- Insulates one end of a wound stator tooth, guides the wire and shuts the slot mouths beside the tooth. One design serves both ends of all 12 teeth: 480,000 a year.
- Datum: the end face of the 40 mm lamination stack; radii from the motor axis.
- Tooth: 15 mm wide from 56.2 to 71.2 mm radius. Its shoe spans 12.5 degrees either side at the 55 mm bore and is 20 mm wide at its back. Teeth repeat every 30 degrees.
- Nothing may stand inside 55 mm radius, where the rotor runs.
- Coil: 1.58 mm wire, up to 13.7 mm high by the yoke and 10.5 mm within 3.5 mm of the shoe. Where the wire crosses the tooth's end, it stays at least 2.5 mm from the core. Its tightest bend has an inside radius of 1.6 mm.
- Slot paper, 0.25 mm thick, lies between the tooth's sides and the coil, and stands 2.5 mm beyond the stack.
- At one end a 1.6 mm circuit board lies 14.5 mm from the stack, with a 2.4 mm hole at 73 mm radius for each tooth.
- Winding at 120 °C, then varnish.

Heat, varnish and thin walls point to PPS with 40% glass, injection moulded.

Two cheeks hold the wire: 11.5 mm high at the shoe and 14.5 mm at the yoke, each just above the coil beside it. The yoke cheek's height also sets the board's level. A 2 mm peg on a post behind it enters the board's hole.

Between the cheeks a plate lifts the first turn 4.1 mm off the stack, with rounded edges for the wire. It is hollow underneath, so its wall stays near 1.7 mm.

Two wedges, 19.5 mm long, hook round the shoe with 0.05 mm of play and shut half of each slot mouth. The caps at both ends together cover 39 of the 40 mm. The wedges begin at 55.1 mm radius, behind the tooth's face.

The part is symmetrical about the tooth, so it fits either end. The mould parts at the stack face, and 0.6 degrees of draft frees cheeks and wedges.

CAD program (build123d, mm):

```python
"""Tooth insulator. The cap on one end of a tooth; z = 0 lies on the stack. Two wedges hook round the shoe and shut the slots' mouths, and a peg carries the link board."""

from math import cos, degrees, radians, sin, tan
from build123d import *

DRAFT = 1.5
SEGMENTS = 12
STATOR_D = 160
STATOR_BORE = 110
TOOTH_W, TOOTH_FROM, TOOTH_TO, SHOE_ANGLE, SHOE_T, SHOE_BACK = 15, 56.2, 71.2, 12.5, 1.2, 20
LINER = 0.25
LINER_OVER = 2.5
PLATE_WALL, CHEEK_T, CHEEK_W, CHEEKS_H, CHEEK_R, CHEEK_DRAFT = 1.7, 1.6, 35, (11.5, 14.5), 6, 0.6
WEDGE_FROM, WEDGE_L, WEDGE_GAP, WEDGE_PLAY = 11.7, 19.5, 0.3, 0.05
PEG_AT, PEG_POST_D, PEG_D, PEG_H = 73, 3.2, 2, 2.5
COIL_R = 1.6
UP = (Align.CENTER, Align.CENTER, Align.MIN)


def polar(r, angle):
    return r * cos(radians(angle)), r * sin(radians(angle))


def lean(depth, angle=DRAFT):
    return depth * tan(radians(angle))


END_PLATE = LINER_OVER + COIL_R


def slot_middle(x, short=0.0):
    """The point at x that stays so far short of the middle of the slot."""
    return x, lean(x, 180 / SEGMENTS) - short / cos(radians(180 / SEGMENTS))


def plate_hollow():
    """It cores the insulator's end plate to an even wall."""
    with BuildPart() as hollow:
        with BuildSketch():
            with Locations(((TOOTH_FROM + TOOTH_TO) / 2, 0)):
                RectangleRounded(TOOTH_TO - TOOTH_FROM - PLATE_WALL, TOOTH_W - 2 * PLATE_WALL, 1)
        extrude(amount=END_PLATE - PLATE_WALL, taper=2)
    return hollow.part


def cheek_outlines():
    """The insulator's two cheeks at their feet: on the shoe, out to the middle of both slots' mouths, and on the yoke."""
    bore = STATOR_BORE / 2 + 2 * WEDGE_PLAY
    tip, heel = polar(bore, 180 / SEGMENTS - degrees(WEDGE_GAP / bore)), slot_middle(TOOTH_FROM, WEDGE_GAP)
    with BuildSketch() as cheeks:
        with BuildLine():
            Polyline((tip[0], -tip[1]), (heel[0], -heel[1]), heel, tip)
            ThreePointArc(tip, (bore, 0), (tip[0], -tip[1]))
        make_face()
        with Locations((TOOTH_TO + CHEEK_T / 2, 0)):
            Rectangle(CHEEK_T, CHEEK_W)
    return cheeks.faces().sort_by(Axis.X)


def cheek(outline, height):
    with BuildPart() as wall:
        extrude(outline, height, taper=CHEEK_DRAFT)
        with BuildSketch(Plane.YZ):
            RectangleRounded(outline.bounding_box().size.Y + 1, 2 * height, CHEEK_R)
        extrude(amount=STATOR_D / 2, mode=Mode.INTERSECT)
    return wall.part


outlines = cheek_outlines()
shoe = [(x, y + WEDGE_PLAY) for x, y in (polar(STATOR_BORE / 2 - 1, SHOE_ANGLE), polar(STATOR_BORE / 2 + SHOE_T + WEDGE_PLAY, SHOE_ANGLE), (TOOTH_FROM + WEDGE_PLAY, SHOE_BACK / 2))]
with BuildPart() as insulator:
    add([cheek(outline, height) for outline, height in zip(outlines, CHEEKS_H)])
    with BuildSketch(Plane.YZ.offset(TOOTH_FROM - 0.5)) as plate:
        Rectangle(TOOTH_W, END_PLATE, align=(Align.CENTER, Align.MIN))
        fillet(plate.vertices().group_by(Axis.Y)[-1], COIL_R - LINER)
    extrude(amount=TOOTH_TO - TOOTH_FROM + 1)
    add(plate_hollow(), mode=Mode.SUBTRACT)
    with Locations((PEG_AT, 0)):
        Cone(PEG_POST_D / 2 + lean(CHEEKS_H[1], CHEEK_DRAFT), PEG_POST_D / 2, CHEEKS_H[1], align=UP)
    with Locations((PEG_AT, 0, CHEEKS_H[1])):
        Cone(PEG_D / 2, PEG_D / 2 - 0.2, PEG_H, align=UP)
    with BuildSketch():
        add(outlines[0])
        Rectangle(STATOR_D, 2 * WEDGE_FROM, mode=Mode.SUBTRACT)
        with BuildLine():
            Polyline(*shoe, *[(x, -y) for x, y in shoe[::-1]], close=True)
        make_face(mode=Mode.SUBTRACT)
    extrude(amount=-WEDGE_L, taper=CHEEK_DRAFT)

result = insulator.part
```
